This piece is the top of a robot's pedestal, where the arm is screwed down. The datum is the arm's vertical axis, with x to the right and y to the rear.

- Arm's foot: 107 mm in diameter, six M5 screws on a 97 mm circle, the first on the x axis. Two 5 mm dowels stand at y = −45 and +45 mm.
- A connector hangs 20 mm below the foot on the axis. It is 22 mm across and goes in from above with the arm.
- Below: a steel post, 60 × 70 mm outside, its centre at x = −1, y = 3.
- Around: a sheet-steel tray whose inside runs from x = −56.5 to 62.5 and from y = −56.5 to 138.5 mm.
- The foot must sit flat after everything is joined.
- Tilting moment up to 270 N m in an emergency stop.
- Quantity: 120 a year.

Flatness under the arm decides the order of work. The plate is laser-cut from 10 mm S235, 119 × 195 mm to fill the tray, and welded to post and tray. The post's rear face, at y = 38, is only 1.5 mm from the two rear threads, so the fillet there takes the middle 30 mm of the wall and no more. Welding pulls the plate out of flat, so the seat is milled afterwards: 109 mm across, 0.5 mm deep, with 1 mm of room round the foot.

Threads and dowel holes are made in the same set-up, so they are square to the seat. The six M5 threads go through the remaining 9.5 mm. At 270 N m the most loaded screw pulls with 4 × 270 / (6 × 0.097) = 1.9 kN, which a steel thread of that length carries easily. The dowel holes are reamed 7.5 mm deep.

A 30 mm hole on the axis lets the 22 mm connector down with 4 mm all round. Behind the seat a 98 × 62 mm window takes out nearly 0.5 kg.

CAD program (OpenSCAD, mm):

```openscad
// Head plate.

$fn = 96;

BASE_FOOT = 107;
BASE_PCD = 97;
BASE_SCREWS = 6;
DOWEL_AT = 45;
PLATE_T = 10;
HEAD_X = [-58, 64];
HEAD_Y = [-58, 140];
SHEET = 1.5;
SEAT_D = BASE_FOOT + 2;  // the seat for the arm's foot, milled into the plate after welding
SEAT_DEEP = 0.5;
CABLE_HOLE = [0, 0, 30];  // x, y, diameter
SCREW_D = 5;
DOWEL_D = 5;
DOWEL_DEEP = 7.5;
WINDOW_X = [-46, 52];
WINDOW_Y = [66, 128];
WINDOW_R = 6;

seat = PLATE_T - SEAT_DEEP;
eps = 0.01;

module oblong(x, y) {
    translate([x[0], y[0]])
        square([x[1] - x[0], y[1] - y[0]]);
}

module head_outline() {
    offset(delta = -SHEET)
        oblong(HEAD_X, HEAD_Y);
}

module head_window() {
    offset(r = WINDOW_R)
        offset(delta = -WINDOW_R)
            oblong(WINDOW_X, WINDOW_Y);
}

// A reamed hole with the drill's point, from z = 0 downward.
module dowel_hole(d, depth) {
    r = d / 2;
    rotate_extrude()
        polygon([[0, eps], [r, eps], [r, -depth], [0, -depth - 0.6 * r]]);
}

// Drilled, tapped and reamed after welding, in one set-up with the seat.
module head_holes() {
    for (k = [0 : BASE_SCREWS - 1])
        rotate([0, 0, 360 * k / BASE_SCREWS])
            translate([BASE_PCD / 2, 0, -eps])
                cylinder(d = SCREW_D, h = seat + 2 * eps);

    for (y = [-DOWEL_AT, DOWEL_AT])
        translate([0, y, seat])
            dowel_hole(DOWEL_D, DOWEL_DEEP);
}

module head() {
    difference() {
        linear_extrude(height = PLATE_T)
            difference() {
                head_outline();
                head_window();
                translate([CABLE_HOLE[0], CABLE_HOLE[1]])
                    circle(d = CABLE_HOLE[2]);
            }
        translate([0, 0, seat])
            cylinder(d = SEAT_D, h = SEAT_DEEP + eps, $fn = 192);
        head_holes();
    }
}

head();
```
